A touch console stands in front of a laboratory heater and moves to another without tools. Design its lower half. Datum: bench level below the middle of the heater's front, y rearward, z up.

- Upper half: rim 228 x 138 mm, R14, 225.4 x 135.4 mm inside. Seam centre at y -88.5, z 47, rising 21° rearward.
- Its 6 mm posts, with 2.3 mm holes, end 6 mm below the seam, at (±88, -45) and (±87, 55) from the seam's centre.
- Electronics need 30 mm below the seam's middle; a beeper must be heard.
- Magnetic plug with lead: flange 36 x 16 mm, centred at z 20, its back at y 4.5; body 30.5 x 12 mm; M3 threads from above at (±11, -6). Pull-off 12 N.
- Heater's pocket: roof at z 29.2, open below.
- Feet: 3 mm high.
- Wet bench, 70 % ethanol.
- Yearly need: 1,500.

Tray, stand and plug holder are one injection moulding, so no seam between them lies near the wet bench. PC-ABS V0 is tough enough for a console that gets carried about, and flame-retardant round electronics. Ethanol at its screws is still to be tested.

The tray is about 18 mm deep. Its middle opens into the stand, where the electronics find their 30 mm. A lip 2 mm high enters the upper half with 0.15 mm a side. Screws come from below, through seats that meet the posts.

The plug sits in a tongue as wide and high as its flange, which leaves 1.2 mm under the pocket's roof. The tongue is a channel open below, and an 8 mm slot passes the lead's plug into the stand. A slide in the mould forms the tongue. Its two screw holes follow neither the slide nor the main pull, so they are drilled.

Eleven slots in the sole pass air and the beeper's sound, and face away from drips. Scoops under both sides give fingers an edge.

The part in CadQuery (millimetres):

```python
"""Wedge base, drawn about the middle of its seam, with y rearward up the seam's slope and z square to the seam."""

import cadquery as cq
from math import cos, radians, sin, tan

WALL, DRAFT, FLOOR_Z = 2.5, 0.6, 3
CLEAR = 3.4
DEPTH = 195
DOCK_Y = 7
DOCK_Z = 20
SLOPE, PAD_Y, PAD_Z = 21, -88.5, 47
PAD_W = 228
PAD_D = 138
PAD_R = 14
LAND = 1.5
TRAY_H, TRAY_TAPER, SCOOP_Z, SCOOP_Y = 18, 20, -9, (-42, 44)
WEDGE_Y, WEDGE_W, WEDGE_TAPER = (-55, 39), 199, 11
CASE_SCREWS, CASE_Z = [(s * x, y) for x, y in ((88, -45), (87, 55)) for s in (-1, 1)], -6
TONGUE_W, TONGUE_H, TONGUE_Y, PLUG_SCREWS = 36, 16, DOCK_Y - 2.5, [(-11, -6), (11, -6)]
CONSOLE = cq.Location(cq.Vector(0, PAD_Y, PAD_Z), cq.Vector(1, 0, 0), SLOPE)
BENCH = CONSOLE.inverse


def lean(length, angle=DRAFT):
    return length * tan(radians(angle))


def from_bench(body):
    """A body drawn in the bench's frame, brought into the console's."""
    return cq.Workplane(obj=body.val().moved(BENCH))


def slab(w, d, r, start, end, taper=0, at=(0, 0)):
    """A rounded pad or pocket from z = start to z = end, narrowing on its way."""
    step = lean(abs(end - start), taper)
    first = cq.Sketch().rect(w, d).vertices().fillet(r)
    last = cq.Sketch().rect(w - 2 * step, d - 2 * step).vertices().fillet(r - step)
    return (
        cq.Workplane("XY", origin=(at[0], at[1], start))
        .placeSketch(first, last.moved(cq.Location(cq.Vector(0, 0, end - start))))
        .loft()
    )


def pins(spots, d, root, tip):
    """Bosses or cored holes from z = root up to z = tip, d across at the tip and drafted toward the root."""
    return (
        cq.Workplane("XY", origin=(0, 0, root))
        .pushPoints(spots)
        .circle(d / 2 + lean(tip - root))
        .extrude(tip - root, taper=DRAFT)
    )


def bench_z(y, height):
    """The console's z at which a level that high over the bench passes its y."""
    return (height - PAD_Z - y * sin(radians(SLOPE))) / cos(radians(SLOPE))


def wedge_form(inset=0):
    """The wedge base's outside or, with an inset, the room in it."""
    front, rear, sole = WEDGE_Y[0] + inset, WEDGE_Y[1] - inset, FLOOR_Z + inset
    profile = (
        cq.Sketch()
        .polygon([
            (front - 1, -4),
            (front, bench_z(front, sole)),
            (rear, bench_z(rear, sole)),
            (rear + 1, -4),
            (front - 1, -4),
        ])
        .vertices("<Y")
        .fillet(6 - inset)
    )
    low = WEDGE_W / 2 - inset + lean(-FLOOR_Z, WEDGE_TAPER)
    high = WEDGE_W / 2 - inset + lean(PAD_Z * 2 - FLOOR_Z, WEDGE_TAPER)
    flanks = (
        cq.Workplane("XZ")
        .polyline([(-low, 0), (low, 0), (high, PAD_Z * 2), (-high, PAD_Z * 2)])
        .close()
        .extrude(DEPTH)
    )
    stand = (
        cq.Workplane("YZ", origin=(-PAD_W, 0, 0))
        .placeSketch(profile)
        .extrude(2 * PAD_W)
        .intersect(from_bench(flanks))
    )
    stand = (
        stand.faces("<X or >X")
        .edges()
        .filter(lambda e: e.Center().z < -5)
        .fillet(3.5 - inset)
    )

    w, d, r = PAD_W - 2 * inset, PAD_D - 2 * inset, PAD_R - inset
    step = lean(LAND, 1)
    below = (
        cq.Workplane("XY", origin=(0, 0, -TRAY_H))
        .box(2 * PAD_W, 2 * PAD_D, TRAY_H, centered=(True, True, False))
        .rotate((0, 0, 0), (1, 0, 0), DRAFT)
        .translate((0, 0, inset - TRAY_H))
    )
    form = (
        slab(w, d, r, 0, -LAND, 1)
        .union(slab(w - 2 * step, d - 2 * step, r - step, -LAND, -LAND - TRAY_H + inset, TRAY_TAPER))
        .cut(below)  # draft for the tongue's slide
    )
    form = form.faces("<Z").edges().fillet(7 - inset)
    for side in (-1, 1):  # finger scoops
        form = form.cut(
            slab(
                50 + 2 * inset,
                SCOOP_Y[1] - SCOOP_Y[0] + 4 + 2 * inset,
                3 + inset,
                -TRAY_H - 2,
                SCOOP_Z + inset,
                8,
                (side * 118, sum(SCOOP_Y) / 2),
            )
        )
    return form.union(stand)


def screw_wells():
    """The hollows in which the console's screws sit."""
    return pins(CASE_SCREWS, 7, -35, CASE_Z - WALL)


def wedge_room():
    return wedge_form(WALL).cut(pins(CASE_SCREWS, 11, -35, CASE_Z))


def tongue_form(inset=0):
    """The tongue that carries the dock plug or, with an inset, the channel under it."""
    section = (
        cq.Sketch()
        .trapezoid(TONGUE_W - 2 * inset, TONGUE_H - inset, 88)
        .vertices(">Y")
        .fillet(3 - inset)
    )
    return from_bench(
        cq.Workplane("XZ", origin=(0, TONGUE_Y, DOCK_Z - inset / 2))
        .placeSketch(section)
        .extrude(48)
    )


def lead_slot():
    """Under the tongue, it passes the dock lead's plug and the beeper's sound."""
    return slab(8, 14, 1, -66, -40, 1, (0, WEDGE_Y[1] - 2))


def wedge_moulding():
    form = wedge_form()
    wedge = (
        form.union(tongue_form())
        .union(slab(PAD_W - 2.9, PAD_D - 2.9, PAD_R - 1.45, 0, 2, 3))  # lip inside the bezel
        .cut(slab(PAD_W - 2 * WALL + 0.2, PAD_D - 2 * WALL + 0.2, PAD_R - WALL + 0.1, 2, 0, 2))
        .cut(wedge_room())
        .cut(screw_wells())
        .cut(tongue_form(2).cut(form))
        .cut(lead_slot())
    )
    screw_holes = (
        cq.Workplane("XY", origin=(0, 0, CASE_Z - WALL))
        .pushPoints(CASE_SCREWS)
        .circle(CLEAR / 2)
        .extrude(WALL)
    )
    wedge = wedge.cut(screw_holes)
    for k in range(-5, 6):  # slots in the sole for air and the beeper
        wedge = wedge.cut(slab(2.8, 30, 1, -52, -28, 1, (7 * k, -10)))
    return wedge


plug_holes = (
    cq.Workplane("XY", origin=(0, 0, DOCK_Z + TONGUE_H / 2 - 3))
    .pushPoints(PLUG_SCREWS)
    .circle(CLEAR / 2)
    .extrude(6)
)

result = wedge_moulding().cut(from_bench(plug_holes))
```
